On a folding drone arm, this part joins a carbon tube, 40 mm outside and 37 mm inside, to a fork on the deck. Distances run outward along the arm from the hinge pin, which is 6 mm thick and sits 16 mm to one side of the arm's axis, leaning 14 degrees from vertical to opposite sides on right and left arms. The fork has a 14.1 mm slot, open to 10.5 mm behind the pin, and a flat end at 10 mm, 50 mm across. A hand-turned collar pulls the two together with a 45 degree cone, 47.85 mm wide at its mouth, and a lip of 44.2 mm bore that ends at 27 mm; undone, it runs 30 mm outward in all and must stay on the arm. The rotor lifts 215 N at 725 mm. A 21 x 10.3 mm plug has to pass. One part should fit all four arms, 480 a year.

In flight this part is squeezed between the collar's cone and the fork's end, so it needs a flat face, a matching cone and a little play at the pin. It is turned from 7075, which stands daily wear at the cone, then milled, drilled and clear-anodised.

The head is 47.6 mm across and centres in the collar; behind its cone the neck drops to 44 mm, so the collar slides over it. The tongue is 14 mm thick with a 6.1 mm hole, loose on the pin, so the pin takes no flight load. It sits to one side, which leaves enough of the 28 mm bore open for the plug.

A stub 36.8 mm thick and 65 mm long is glued inside the tube. At its shoulder, 48 mm out, 215 N x 677 mm over 3,250 mm3 gives 45 MPa. M4 threads at 60.5 mm lock the tube, and their screw heads stop the open collar. There are two pairs, 14 degrees either way, so that one lies level on each side.

The part in build123d (millimetres):

```python
"""Hinge knuckle."""

from build123d import *

SIDES = (1, -1)
TUBE_D = 40
TUBE_BORE = 37
GLUE_GAP = 0.1
FOLD_TILT = 14
PIN_D = 6
PIN_Y = 16
BUTT_X = 10
TONGUE_T = 14
TONGUE_R = 7
PIN_BORE = PIN_D + 0.1
KNUCKLE_END, KNUCKLE_NECK_D = 48, 44
KNUCKLE_HEAD_D, CONE_X, KNUCKLE_BORE, KNUCKLE_FLOOR = 47.6, 19, 28, BUTT_X - 0.5  # an XT90 passes beside the tongue
STUB_D, STUB_L, STUB_BORE, STUB_STEP = TUBE_BORE - 2 * GLUE_GAP, 65, 32, 68  # the knuckle ends in a stub, glued and screwed inside the tube
COLLAR_END = 27
COLLAR_TRAVEL = 30  # six turns free it, and it slides on as far as the tube's screws
TUBE_SCREW_X = COLLAR_END + COLLAR_TRAVEL + 3.5


def lathe_shape(outline, axis=Axis.Z):
    """An outline of (radius, place along the axis), revolved."""
    with BuildPart(mode=Mode.PRIVATE) as turned:
        with BuildSketch(Plane.XZ if axis == Axis.Z else Plane.XY):
            Polygon(*[(r, h) if axis == Axis.Z else (h, r) for r, h in outline], align=None)
        revolve(axis=axis)
    return turned.part


def rod(d, start, end):
    """A round bar between two points."""
    return Solid.make_cylinder(d / 2, (Vector(end) - Vector(start)).length, Plane(start, z_dir=Vector(end) - Vector(start)))


CONE_END = CONE_X + KNUCKLE_HEAD_D / 2
STUB_END = KNUCKLE_END + STUB_L
KNUCKLE_OUTSIDE = [(KNUCKLE_HEAD_D / 2, -TONGUE_R), (KNUCKLE_HEAD_D / 2, CONE_X), (KNUCKLE_NECK_D / 2, CONE_END - KNUCKLE_NECK_D / 2), (KNUCKLE_NECK_D / 2, KNUCKLE_END - 1),
                   (KNUCKLE_NECK_D / 2 - 1, KNUCKLE_END), (STUB_D / 2, KNUCKLE_END), (STUB_D / 2, STUB_END - 0.8), (STUB_D / 2 - 0.8, STUB_END)]
KNUCKLE_INSIDE = [(STUB_BORE / 2 + 0.5, STUB_END), (STUB_BORE / 2, STUB_END - 0.5), (STUB_BORE / 2, STUB_STEP + 2), (KNUCKLE_BORE / 2, STUB_STEP), (KNUCKLE_BORE / 2, KNUCKLE_FLOOR)]

with BuildPart() as knuckle:
    add(lathe_shape([(0, -TONGUE_R), *KNUCKLE_OUTSIDE, (0, STUB_END)], Axis.X))
    split(bisect_by=Plane.YZ.offset(BUTT_X))
    with BuildSketch():
        with Locations((0, PIN_Y)):
            Circle(TONGUE_R)
            Rectangle(BUTT_X, 2 * TONGUE_R, align=(Align.MIN, Align.CENTER))
            Circle(PIN_BORE / 2, mode=Mode.SUBTRACT)
    extrude(amount=TONGUE_T / 2, both=True)
    add(rod(KNUCKLE_HEAD_D, (-TONGUE_R - 1, 0, 0), (STUB_END, 0, 0)), mode=Mode.INTERSECT)
    add(lathe_shape([(0, STUB_END), *KNUCKLE_INSIDE, (0, KNUCKLE_FLOOR)], Axis.X), mode=Mode.SUBTRACT)
    for s in SIDES:  # one pair of holes lies level on the right, the other on the left
        add(Pos(TUBE_SCREW_X, 0, 0) * Rot(s * FOLD_TILT, 0, 0) * rod(4, (0, -TUBE_D, 0), (0, TUBE_D, 0)), mode=Mode.SUBTRACT)

result = knuckle.part
```
